The thin input shaft of a hand prosthesis's gear needs a bearing beyond its belt pulley. The bearing measures 2 × 5 × 2.5 mm and lies 4.4 to 6.9 mm above the frame's face. Pulley and belt take up the space from 0.2 to 4.1 mm above that face. The belt's runs, teeth included, begin 3.3 mm either side of the centre line, and the motor's pulley stands 21 mm along that line with a flange 10 mm across. The frame has two M2 threads on the line, 13.2 mm either side of the shaft, each with a locating recess 3.5 mm wide and 1.2 mm deep. A soft skin lies 7.2 mm up. The belt pulls with a few newtons; make 300 a year.

With the belt in the way, the support has to span it. I make a bar 2.8 mm thick whose underside clears the pulley by 0.3 mm and whose top reaches 7.2 mm. It stands on two round legs of 4.2 mm; one of them comes down between the belt's runs, 1.2 mm from the teeth of each.

The bar is 5 mm wide with round ends, so it stops 0.3 mm short of the motor pulley's flange, and swells to 12 mm round the bearing. The seat is reamed 5.03 mm for bonding. Spigots of 3.46 mm on the legs set the bearing in line with the gear, so the screws only hold; their heads are countersunk to spare the skin. Forces are small, so it is 6061 aluminium, milled from both sides.

CAD program (CadQuery, mm):

```python
"""Bridge. Carries the bearing of the gear's input shaft; its legs are spigoted into the frame, one between the belt's runs.
The frame's face lies at y = -21.2, and up from it is -y; the shaft runs along y at x = 8.28, z = 125.04."""

import math
import cadquery as cq


def polar(radius, angle, centre=(0, 0)):
    return (centre[0] + radius * math.cos(math.radians(angle)), centre[1] + radius * math.sin(math.radians(angle)))


def circle_of(count, radius, first=0, centre=(0, 0)):
    return [polar(radius, first + 360 * k / count, centre) for k in range(count)]


def pitch_radius(gear):
    module, teeth, helix = gear
    return module * teeth / 2 / math.cos(math.radians(helix))


BOND = 0.03
FRAME_Y = (-21.2, 3.2)
KNUCKLE = (-14, 149)
SHAFT_ANGLE = -70
FINGER_CENTRES = 17.4
DRIVE_PINION = (0.6, 16, -15)
DRIVE_GEAR = (0.6, 42, 15)
DRUM_ANGLE = -25
SHAFT = polar(FINGER_CENTRES, SHAFT_ANGLE, KNUCKLE)
DRUM = polar(pitch_radius(DRIVE_PINION) + pitch_radius(DRIVE_GEAR), DRUM_ANGLE, SHAFT)
BELT_ANGLE = -135
BRIDGE_LEGS, BRIDGE_Y, LEG_SPIGOT = circle_of(2, 13.2, BELT_ANGLE, DRUM), (-28.4, -25.6), (3.5, 1)


def across(y):
    """The side view's plane at y; its normal points to -y."""
    return cq.Workplane("XZ", origin=(0, y, 0))


outer, inner = BRIDGE_Y
bridge = (
    across(inner)
    .pushPoints([DRUM])
    .slot2D(math.dist(*BRIDGE_LEGS) + 5, 5, BELT_ANGLE)
    .extrude(inner - outer)
    .pushPoints([DRUM])
    .circle(6)
    .extrude(inner - outer)
    .pushPoints(BRIDGE_LEGS)
    .circle(2.1)
    .extrude(inner - FRAME_Y[0])
    .pushPoints(BRIDGE_LEGS)
    .circle(LEG_SPIGOT[0] / 2 - 0.02)
    .extrude(inner - FRAME_Y[0] - LEG_SPIGOT[1])
)
bridge = bridge.copyWorkplane(across(outer)).pushPoints([DRUM]).hole(5 + BOND)
bridge = bridge.copyWorkplane(across(outer)).pushPoints(BRIDGE_LEGS).cskHole(2.2, 4.5, 90)

result = bridge
```
